This part closes the rear of a drive pot that holds air while the chamber round it is under vacuum. It comes off for service of the gears.

Take the pot's rear sealing face as datum. The pot's bore is 246 mm. An O-ring lies in the pot's face between 253 and 263.4 mm diameter, and eight M6 threads sit on a 276 mm circle.

Some things stand out of the pot past the datum:
- the shaft's end, by 8 mm
- a pinion's hub, by 11 mm, out to 98 mm from the axis
- a leak probe, by 12 mm, out to 121 mm. It should end 1 mm from this part, in a corner where water gathers.

When the chamber door swings out, a liner passes behind. It leaves a radius of 167 mm at 8 mm behind the datum, falling evenly to 147 mm at 23 mm. Keep about 10 mm off it, screw heads included. Ten a year.

The lid must reach over the gears yet stay out of the liner's way, so it is a dish. A plain disc as wide as the flange, 147 mm in radius and 23 mm thick, would touch the liner.

- **Rim:** 294 mm across and only 8 mm thick, so the screw heads sit early, where there is still room.
- **Dish:** 260 mm outside, with a 3 mm chamfer on its rear edge for more clearance.
- **Hollow:** 13 mm deep. That leaves 2 mm over the pinion and 1 mm at the probe. Its 246 mm diameter matches the pot's bore, so no ledge holds water back from the probe.
- **Floor:** 10 mm thick. Treated as a simply supported disc, it sees 1.24 x 0.101 x 123² / 10² = 19 MPa, and it bows outward, away from the gears.

Air pushes the lid off with 0.101 MPa over the 258 mm seal circle, 5.3 kN, or 0.66 kN a screw. It is turned from 6061 plate. At about 2 kg it lifts off by hand; steel would weigh nearly three times as much.

CAD program (CadQuery, mm):

```python
"""Pot lid."""

import cadquery as cq

CLEAR = {3: 3.4, 4: 4.5, 5: 5.5, 6: 6.6, 8: 9, 10: 11, 12: 14, 20: 22}
POT_D = 254
POT_T = 4
POT_PCD = 276
LID_RIM, LID_FLOOR, LID_DISH_D, LID_DISH_DEPTH = 8, 10, 260, 13  # dished over the gears, so that the pot swings past the liner at every tilt

bottom = -LID_DISH_DEPTH - LID_FLOOR

rim = cq.Workplane("XY").circle((POT_PCD + 18) / 2).extrude(-LID_RIM)
dish = (
    cq.Workplane("XY", origin=(0, 0, bottom))
    .circle(LID_DISH_D / 2)
    .extrude(-LID_RIM - bottom)
    .faces("<Z")
    .edges()
    .chamfer(3)
)

result = (
    rim.union(dish)
    .faces(">Z")
    .workplane(origin=(0, 0, 0))
    .hole(POT_D - 2 * POT_T, LID_DISH_DEPTH)
    .faces(">Z")
    .workplane(origin=(0, 0, 0))
    .polarArray(POT_PCD / 2, 22.5, 360, 8)
    .hole(CLEAR[6])
)
```
